- Carries a drone's rotor motor at the end of its arm. Datum: the motor's axis where it crosses the arm's axis; x points outward, z up.
- Arm: carbon tube, 25 mm outside, ending at x = -35, with a 3.1 mm hole in its underside at x = -48 to set the motor upright.
- A cap closes over the tube from above. Its joint face is at z = 0.25, with 3.4 mm holes at x = -63.5 and -32.5, y = ±16.
- The motor's base plate rests at z = -5, with 3.4 mm holes at x = ±18, y = ±17. Under it, screw heads reach a radius of 15.4 mm, and cooling air enters between them, out to a radius of 18.9 mm.
- A speed controller is taped underneath at z = -15, inward from x = -35. Its wires, 17 mm wide side by side, come out of the tube's end and turn down to it. The motor's three leads rise from it at x = -16, through a sleeve 11 mm wide that reaches down to z = -6 and inward to x = -18.25.
- Thrust 26 N upward, torque 0.6 N m.
- 600 a year, used outdoors.

This piece is half a tube clamp and a motor platform in one. I mill it from 6061, so that the tube's bore and the motor's seat come from the same block and stay parallel.

The tube lies 33 mm deep in a 25 mm half-bore and stops on a shoulder. A slot 20 mm wide runs from the motor's opening to 4 mm under the tube's end, so the 17 mm of wires can turn down without crossing an edge. It also clears the sleeve of the motor's leads, which reaches past the round opening. The tube still stops on the shoulder at each side of the slot.

The platform is 6 mm thick with a 34 mm opening, which clears the screw heads and leaves most of each air inlet open. Its weakest place is the two strips beside the slot, each 10 x 6 mm: 26 N x 28 mm over 120 mm³ is 6 MPa.

All screw holes are threaded M3, so no nuts are needed. One more thread under the tube takes the peg. Between its screw bosses the clamp narrows from 40 to 33 mm to save mass.

CAD program (FreeCAD, mm):

```python
"""Motor mount."""

import FreeCAD as App
import Part
from FreeCAD import Vector

TUBE_D = 25
CLAMP_PITCH = 32
CLAMP_GAP = 0.5
MOUNT_IN, MOUNT_OUT, MOUNT_W, MOUNT_H, TUBE_END = -68, -28, 40, 15, -35
MOUNT_SCREW_X = (-63.5, -32.5)
MOUNT_WAIST = 33
TRAY_TOP, TRAY_BOTTOM = -5, -11
PLATFORM = [(-21, 21), (-11, 21), (-7, 24), (7, 24), (11, 21), (22, 21), (22, 10), (26, 6)]
PLATFORM_SCREW, PLATFORM_BORE, WIRE_WAY = (18, 17), 34, 20
WIRE_WAY_END = TUBE_END - 4  # its round corners lie under the tube, clear of the shoulders that stop it
MOUNT_PEG_X = sum(MOUNT_SCREW_X) / 2
MOTOR_D = 42


def corners(x, y):
    return [(a * x, b * y) for a in (-1, 1) for b in (-1, 1)]


def upright_edges(shape):
    return [e for e in shape.Edges if abs(e.Vertexes[0].Z - e.Vertexes[-1].Z) > 1]


MOUNT_SCREWS = [(x, s * CLAMP_PITCH / 2) for x in MOUNT_SCREW_X for s in (-1, 1)]


def mount_outline():
    """The clamp block with a boss at each screw, and the motor's platform ahead of it."""
    near, far = MOUNT_SCREW_X
    side = [(MOUNT_IN, MOUNT_W / 2), (near + 3.5, MOUNT_W / 2), (near + 7, MOUNT_WAIST / 2), (far - 7, MOUNT_WAIST / 2), (far - 3.5, MOUNT_W / 2)]
    side += [(PLATFORM[0][0] - 2, MOUNT_W / 2), *PLATFORM]
    points = [Vector(x, -y, -MOUNT_H) for x, y in side] + [Vector(x, y, -MOUNT_H) for x, y in side[::-1]]
    return Part.Face(Part.makePolygon(points + points[:1]))


mount = mount_outline().extrude(Vector(0, 0, MOUNT_H - CLAMP_GAP / 2))
mount = mount.makeFillet(3.2, upright_edges(mount))

above = Part.makeBox(2 * MOTOR_D, 2 * MOTOR_D, MOUNT_H, Vector(MOUNT_OUT, -MOTOR_D, TRAY_TOP))
below = Part.makeBox(2 * MOTOR_D, 2 * MOTOR_D, MOUNT_H, Vector(MOUNT_OUT, -MOTOR_D, TRAY_BOTTOM - MOUNT_H))

# for the leads and the motor's cooling air
way = Part.makeCylinder(PLATFORM_BORE / 2, MOUNT_H, Vector(0, 0, -MOUNT_H))
way = way.fuse(Part.makeBox(-WIRE_WAY_END, WIRE_WAY, MOUNT_H, Vector(WIRE_WAY_END, -WIRE_WAY / 2, -MOUNT_H))).removeSplitter()
way = way.makeFillet(3.2, [e for e in upright_edges(way) if e.CenterOfMass.x < 0])

tube = Part.makeCylinder(TUBE_D / 2, TUBE_END - MOUNT_IN, Vector(MOUNT_IN, 0, 0), Vector(1, 0, 0))

for cutter in (above, below, way, tube):
    mount = mount.cut(cutter)

for x, y in [*MOUNT_SCREWS, *corners(*PLATFORM_SCREW), (MOUNT_PEG_X, 0)]:  # the last for the peg that sets the motor upright
    mount = mount.cut(Part.makeCylinder(3 / 2, MOUNT_H + 2, Vector(x, y, -MOUNT_H - 1)))

result = mount.removeSplitter()
Part.show(result)
```
